Inside a robot joint's aluminium housing, this piece holds the motor shaft's rear bearing, 37 x 7 mm, at 2 mm below to 5 mm above the housing's seat face, coaxial to 0.018 mm with the piece's own fit in an 85 mm bore under that face. Four M4 threads lie on a 97 mm circle at 80°, 150°, 210° and 280°, the housing is 108 mm wide above the face, the stator ends 2.5 mm below it, and a brake star of 28 mm radius spins 7.8 mm above it. The piece also carries a 10 mm brake pin guide (29.7 mm radius, 120°, foot at 1.5 mm; 56 N sideways, and about 1,000 N for an instant if it catches the star at full motor speed), M3 standoffs at 49.5 mm radius (45°, 135°, 225°, 315°) and one at 41 mm (0°), lets the motor's leads, which rise 35 mm from the axis, out with their plug on at -25°, and leaves other wires free beyond 44 mm toward 0°; 9,000 a year.

Coaxiality decides the process: the 85 mm spigot and the bearing's seat both open downward, so one chucking on the lathe cuts them together. 6061-T6 grows with the aluminium housing, which keeps the spigot's fit when the motor is warm.

The disc is 106 mm across and 6.5 mm thick, with a spigot 1.8 mm deep. The bearing stops against a 1.5 mm lip at the top. Its pocket is 6.8 mm deep, so a full 7 mm bearing stands 0.2 mm proud, and a ring drawn up from below nips it. A bearing of the normal class may be 0.12 mm narrower; in a pocket of 6.9 mm it would lie 0.02 mm below the edge and stay loose. The depth is therefore held within 0.05 mm, and every bearing stands 0.03 to 0.25 mm proud. The heads of that ring's three screws are sunk 2.5 mm, because the star passes just above.

Milling adds the rest. A flat at 44 mm frees the passing wires. A notch 14 mm wide is open at the rim, so the motor's leads slide in sideways with their plug on. The guide's seat is 5 mm deep, with a small recess below it for the pin's spring. A catch at full motor speed pushes with 1,000 N at the star, 4.4 mm above the middle of that seat: 1,000 / (10 x 5) + 6 x 1,000 x 4.4 / (10 x 5²) = 126 MPa at the seat's edge, under the 276 MPa at which 6061-T6 yields.

CAD program (build123d, mm):

```python
"""Large bearing carrier. Holds the motor shaft's fixed bearing, between its lip and the clamp ring.
z = 0 lies 22 mm below the housing's seat face, and +z points toward the brake star."""

import math
from types import SimpleNamespace
from build123d import *

SHOULDER_HEIGHT = 89.2
UPPER_ARM = 425
FOREARM = 392.25
WRIST_SIDE = 109.15
POSE = {"base": -12, "shoulder": -169, "elbow": -110, "wrist 1": -83, "wrist 2": -103, "wrist 3": 90}
RATIO, EFFICIENCY = 101, 0.83  # a 100:1 gear whose flexspline is held and whose circular spline turns
PITCH = {2: 0.4, 2.5: 0.45, 3: 0.5, 4: 0.7, 6: 1, 8: 1.25, 10: 1.5}
CLEAR = {2.5: 2.9, 3: 3.4, 4: 4.5, 6: 6.6, 8: 8.5}
CARRIER_PLAY = 0.01  # a side: the middle of a g6 spigot in the stator's seat, which is fine-bored to H6
LARGE = SimpleNamespace(
    name="Large", r=58, out=69.2, port=66.65, top=68, rim_z=42, slant=16.5, sweep=60, flange_rim=4,
    post_r=49.5, post_angles=(45, 135, 225, 315), cap_seat=60, cap_ribs=(),
    # Cap sections: x and z at the back, x and z on the port's side, half the width
    cap_rows=((-57.2, 40, 57.2, 62.6, 57.2), (-56.2, 53, 56, 64.3, 56.1), (-54.5, 62, 54.2, 65.8, 54.4), (-51.5, 66.4, 51.5, 67, 51.5), (-46, 68, 46, 68, 46)),
    screw=4, bolt_r=51, bolt_pitch=30, locator_back=4, locator_sink=3, locator_seat=6,
    wall=4, port_r=46, spigot=6.5, spigot_wall=3, hub_r=42.5, hub=7, keyhole=8.6, twist=8, flange_screw=12, slide_ring=(55.3, 56.3),
    gear_size=25, gear_r=55, ring=12, roller_from=22.5, gear_end=41, brim=3.3, teeth_r=32, gear_screws=12, gear_screw=25,
    ring_bolt_r=38.5, ring_screws=16, ring_screw=25, brim_oring=90, ring_oring=67, cord=1.5,
    shaft_r=12.5, shaft_bore=19, flats=22.4, cam_flats=22.5, tube_r=9, seal=(32, 4), land_r=11, end_seal=(28, 4),
    bearing=("6805", 37, 7, 28.8), clamp_screw=8, clip=(1.2, 22.9), clip_lug=4.4, clip_room=34,
    stator_r=42.5, stator=34, rotor_r=24, deck=22, carrier_bolt_r=48.5, carrier_screw=14, flat_x=44, lead_r=35, lead_angle=-25, lead_pitch=2.1, notch=(31.5, 45, 14),
    star_r=28, lobe_root=7.5, disc_spring=(0.8, 0.75), spring_set=0.34, wave_washer=(4, 0.4), bush_rise=8, grommet_bore=2.5,
    board_r=53.4, sockets={"J1": (-46, -1), "J2": (17.5, -3), "J3": (12, -20), "J4": (-24, 9), "J5": (33, 7)},
    torque_constant=0.12, amps=12, peak_amps=15, gear_torque=(140, 204, 369), peak=150, lead_wire="AWG16 PTFE", lead_length=46)
SMALL = SimpleNamespace(
    name="Small", r=37.5, out=51.3, port=43.35, top=55, rim_z=24.8, slant=22, sweep=43, flange_rim=3,
    post_r=29, post_angles=(60, 180, 300), cap_seat=49.6, cap_ribs=(155, 180, 205),
    cap_rows=((-36.7, 25, 36.8, 45, 36.9), (-35.8, 38.5, 35.6, 48.3, 36.1), (-34.4, 48.5, 33.6, 51.3, 34.6), (-31.4, 53.2, 30.4, 53.6, 31.5), (-26, 55, 25, 55, 26)),
    screw=3, bolt_r=32, bolt_pitch=36, locator_back=2.7, locator_sink=0.3, locator_seat=3.5,
    wall=3.5, port_r=28, spigot=4.3, spigot_wall=2.5, hub_r=25.5, hub=6, keyhole=6.8, twist=10, flange_screw=8, slide_ring=(35.4, 36.2),
    gear_size=14, gear_r=35, ring=6, roller_from=15.5, gear_end=30.5, brim=2.4, teeth_r=17.5, gear_screws=8, gear_screw=20,
    ring_bolt_r=22, ring_screws=8, ring_screw=16, brim_oring=55, ring_oring=36.5, cord=1,
    shaft_r=8.5, shaft_bore=13, flats=14.6, cam_flats=15.4, tube_r=6, seal=(23, 3), land_r=7.5, end_seal=(21, 3),
    bearing=("6803", 26, 5, 19.9), clamp_screw=6, clip=(1, 15.2), clip_lug=3.7, clip_room=24.6,
    stator_r=25, stator=20, rotor_r=14, deck=12, carrier_bolt_r=29, carrier_screw=12, flat_x=26, lead_r=22, lead_angle=-40, lead_pitch=1.3, notch=(19.7, 30, 9),
    star_r=19, lobe_root=5, disc_spring=(0.5, 0.55), spring_set=0.2, wave_washer=(3, 0.3), bush_rise=6, grommet_bore=1.7,
    board_r=33, sockets={"J1": (-18.5, -1), "J2": (15, -4), "J3": (14, -14.5), "J4": (-18.5, 7.5), "J5": (15, 5.5)},
    torque_constant=0.075, amps=2.5, peak_amps=5, gear_torque=(14, 36, 70), peak=28, lead_wire="AWG22 PTFE", lead_length=60)
SEAL_GAP = 5
CARRIER = 6.5
CARRIER_SPIGOT = 1.8
CARRIER_LIP = 1.5
CARRIER_ANGLES = (80, 150, 210, 280)
PRELOAD_GAP = 1
CLAMP_NIP = 0.2  # the pocket's depth is held within 0.05, so a bearing 0.12 narrow still stands 0.03 proud
CLAMP_ANGLES = (60, 180, 300)
CLAMP_SEAT = (5, 2.5)
SHAFT_END_GAP = 0.5
TUBE_STEP = 0.3
NOTCH_CORNER = 3
PIN_ANGLE = 120
STAR = 1.2
WASHER = 0.5
PIN_BORE = 4
PIN_HOLE_DEPTH = 5
GUIDE_D = 10
SPRING_RECESS = 0.8
BOARD = 1.6
LOWER_POST = 16
UPPER_POST = 11
DISC = 0.8
DISC_GAP = 2.2
LINE_PITCH = 0.1074
MAGNET_RING = 1
RING_READER = (4, 4, 1.2)
RING_GAP = 0.4
DISC_READER = (4, 5.1, 3.2)
for j in (LARGE, SMALL):
    j.rated = min(int(j.torque_constant * j.amps * RATIO * EFFICIENCY), j.gear_torque[0])
    j.end = -j.out + j.flange_rim + SEAL_GAP
    j.shoulder = -j.out + j.gear_end
    j.flange_angles = [a for a in range(0, 360, j.bolt_pitch) if a % 180]
    j.flange_thread = j.flange_screw - j.flange_rim + 2 * PITCH[j.screw]
    j.gear_thread = j.gear_screw - j.gear_end + j.roller_from + 2 * PITCH[j.screw]
    j.carrier_thread = j.carrier_screw - CARRIER + 2 * PITCH[j.screw]
    j.bearing_r, j.bearing_width, j.lip_r = j.bearing[1] / 2, j.bearing[2], j.seal[0] / 2 - 1
    j.front_seat = j.shoulder + j.seal[1] + 1.3
    j.front_bearing, j.hub_top = j.front_seat + PRELOAD_GAP, j.front_seat + j.bearing_width
    j.stator_z = j.deck - 2.5 - j.stator
    j.rotor_z, j.rotor = j.stator_z + 3, j.stator - 6
    j.carrier_top, j.carrier_r = j.deck + CARRIER, j.r - j.wall - 1
    j.rear_bearing = j.carrier_top - CARRIER_LIP - j.bearing_width
    j.abutment_r, j.clamp_bolt_r, j.clamp_r = j.bearing_r - 1.3, j.bearing_r + 3.3, j.bearing_r + 5.6
    j.neck_r, j.rotor_seat_r = j.shaft_r - 0.5, j.shaft_r + 1.25
    j.cam_z = -j.out + j.hub + 5
    j.star_z = j.carrier_top + 1.3
    j.clip_z, j.nut_z = j.cam_z - j.clip[0], j.star_z + STAR + WASHER + sum(j.disc_spring) - j.spring_set
    j.board_z = j.carrier_top + LOWER_POST
    j.board_top, j.board_flat = j.board_z + BOARD, j.flat_x - 3
    j.seal_floor, j.land_top = j.hub - j.end_seal[1], j.cam_z - 2.9
    j.shaft_end, j.shaft_top = j.seal_floor + SHAFT_END_GAP - j.out, j.board_z - DISC_READER[2] - DISC_GAP - DISC
    j.hub_seat_r, j.key_z, j.thread_z = j.neck_r - 0.5, j.star_z - 2 * WASHER, j.star_z + STAR + WASHER
    j.journal_r, j.bush_r, j.bush_top = j.tube_r - TUBE_STEP, j.tube_r + 0.6, j.board_top + j.bush_rise
    j.magnet_r, j.magnet_z = j.tube_r + 4.5, j.board_z - RING_READER[2] - RING_GAP - MAGNET_RING
    j.ring_reader_r, j.disc_reader_r = j.magnet_r - 0.5, j.magnet_r + 4
    j.magnet_bore, j.lines = 2 * j.tube_r + 2, round(2 * math.pi * j.disc_reader_r / LINE_PITCH)
    j.pin_r, j.pin_z = j.star_r + 1.7, j.carrier_top - PIN_HOLE_DEPTH
    j.post_top = j.board_top + UPPER_POST
FOOT_HEIGHT = SHOULDER_HEIGHT - LARGE.out
FOOT_CLOCK = 45
ELBOW_SIDE = LARGE.out + LARGE.port + SMALL.out + SMALL.port - WRIST_SIDE
ADAPTER_FACE = ELBOW_SIDE - LARGE.out
AXIS_HEIGHT = 790


def frame(origin, x, z):
    return Location(Plane(origin, x, z))


def spin(angle):
    return Rot(0, 0, angle)


def up(z):
    return Pos(0, 0, z)


def circle_of(r, angles, z=0):
    return [spin(a) * Pos(r, 0, z) for a in angles]


def port_face(j):
    return frame((j.port, 0, 0), (0, 0, 1), (1, 0, 0))


FOOT_AT = frame((0, 0, AXIS_HEIGHT), (0, -1, 0), (1, 0, 0))
BASE_AT = FOOT_AT * up(SHOULDER_HEIGHT) * spin(POSE["base"])
SHOULDER_AT = BASE_AT * frame((LARGE.port + LARGE.out, 0, 0), (0, -1, 0), (1, 0, 0)) * spin(POSE["shoulder"])
ELBOW_AT = SHOULDER_AT * Pos(UPPER_ARM, 0, 0) * spin(180)
ADAPTER_AT = SHOULDER_AT * Pos(UPPER_ARM, 0, -ELBOW_SIDE) * spin(POSE["elbow"])
WRIST_1_AT = ADAPTER_AT * frame((FOREARM, 0, 0), (-1, 0, 0), (0, 0, -1))
WRIST_2_AT = WRIST_1_AT * up(-SMALL.out) * spin(-90 - POSE["wrist 1"]) * port_face(SMALL).inverse()
WRIST_3_AT = WRIST_2_AT * up(-SMALL.out) * spin(-POSE["wrist 2"]) * port_face(SMALL).inverse()
TOOL_AT = WRIST_3_AT * up(-SMALL.out) * spin(180 - POSE["wrist 3"])
LARGE.housings, SMALL.housings = [BASE_AT, SHOULDER_AT, ELBOW_AT], [WRIST_1_AT, WRIST_2_AT, WRIST_3_AT]
LARGE.outputs = [FOOT_AT * up(FOOT_HEIGHT) * spin(FOOT_CLOCK), BASE_AT * port_face(LARGE), ADAPTER_AT * up(ADAPTER_FACE) * spin(180)]
SMALL.outputs = [WRIST_2_AT * port_face(SMALL), WRIST_3_AT * port_face(SMALL), TOOL_AT * spin(180)]


def half_section(*corners):
    """A sketch through corners (radius, z). A third number breaks the corner: a chamfer, or a radius if it is negative."""
    with BuildSketch(Plane.XZ) as sketch:
        with BuildLine():
            Polyline([c[:2] for c in corners], close=True)
        make_face()
        for r, z, size in (c for c in corners if len(c) == 3):
            corner = sketch.vertices().sort_by_distance((r, z))[0]
            if size > 0:
                chamfer(corner, size)
            else:
                fillet(corner, -size)
    return sketch.sketch


def tie_post(j):
    """A standoff under the board's straight edge: it props the board, and the wires from the port are tied to it."""
    return Pos(j.board_flat, 0, j.carrier_top)


def lead_notch(j, inset=0):
    """Open outward along x, so that the motor's leads lie in it with their plug on."""
    start, _, width = j.notch
    with BuildSketch() as notch:
        with Locations((start + inset, 0)):
            RectangleRounded(j.r, width - 2 * inset, NOTCH_CORNER - inset, align=(Align.MIN, Align.CENTER))
    return notch.sketch


SMALL.pins = {"+48V": (1,), "GND": (2,), "BUS_A": (1,), "BUS_B": (2,)}
LARGE.pins = SMALL.pins | {"+48V": (1, 2), "GND": (3, 4)}
LARGE.wire, SMALL.wire = "AWG22 PTFE flex", "AWG26 PTFE flex"
LARGE.tails, SMALL.tails, TOOL_TAILS = {"J1": 38, "J2": 22, "J4": 40, "J5": 38}, {"J1": 27, "J2": 36, "J4": 29, "J5": 38}, {"J1": 23, "J4": 23}
j = LARGE

bottom, pocket, pilot, nip = j.deck - CARRIER_SPIGOT, j.carrier_top - CARRIER_LIP, j.stator_r - CARRIER_PLAY, j.rear_bearing + CLAMP_NIP
recess = [(j.clamp_r + 0.3, nip), (j.clamp_r + 0.3, bottom)] if j is SMALL else []
with BuildPart() as carrier:
    revolve(half_section((j.bearing_r, nip, 0.4), *recess, (pilot, bottom, 0.3), (pilot, j.deck), (j.carrier_r, j.deck, 0.3), (j.carrier_r, j.carrier_top, 0.3),
                         (j.abutment_r, j.carrier_top), (j.abutment_r, pocket), (j.bearing_r, pocket)), Axis.Z)
    split(bisect_by=Plane.YZ.offset(j.flat_x), keep=Keep.BOTTOM)  # wires from the port pass this flat
    with Locations(circle_of(j.carrier_bolt_r, CARRIER_ANGLES, j.carrier_top)):
        Hole(CLEAR[j.screw] / 2)
    with Locations(circle_of(j.clamp_bolt_r, CLAMP_ANGLES, j.carrier_top)):
        CounterBoreHole(CLEAR[2.5] / 2, CLAMP_SEAT[0] / 2, CLAMP_SEAT[1])
    with Locations(*circle_of(j.post_r, j.post_angles, j.carrier_top), tie_post(j)):
        Hole(1.5)
    with BuildSketch(Plane.XY.offset(bottom)):
        SlotCenterPoint((j.stator_r, 0), (j.board_flat, 0), 2 * NOTCH_CORNER)
    extrude(amount=CARRIER_SPIGOT, mode=Mode.SUBTRACT)  # the tie post's thread runs out clear of the spigot
    extrude(spin(j.lead_angle) * up(bottom) * lead_notch(j), amount=CARRIER + CARRIER_SPIGOT, mode=Mode.SUBTRACT)
    with Locations(circle_of(j.pin_r, [PIN_ANGLE], j.carrier_top)):
        CounterBoreHole(PIN_BORE / 2, GUIDE_D / 2, PIN_HOLE_DEPTH, PIN_HOLE_DEPTH + SPRING_RECESS)

result = carrier.part
```
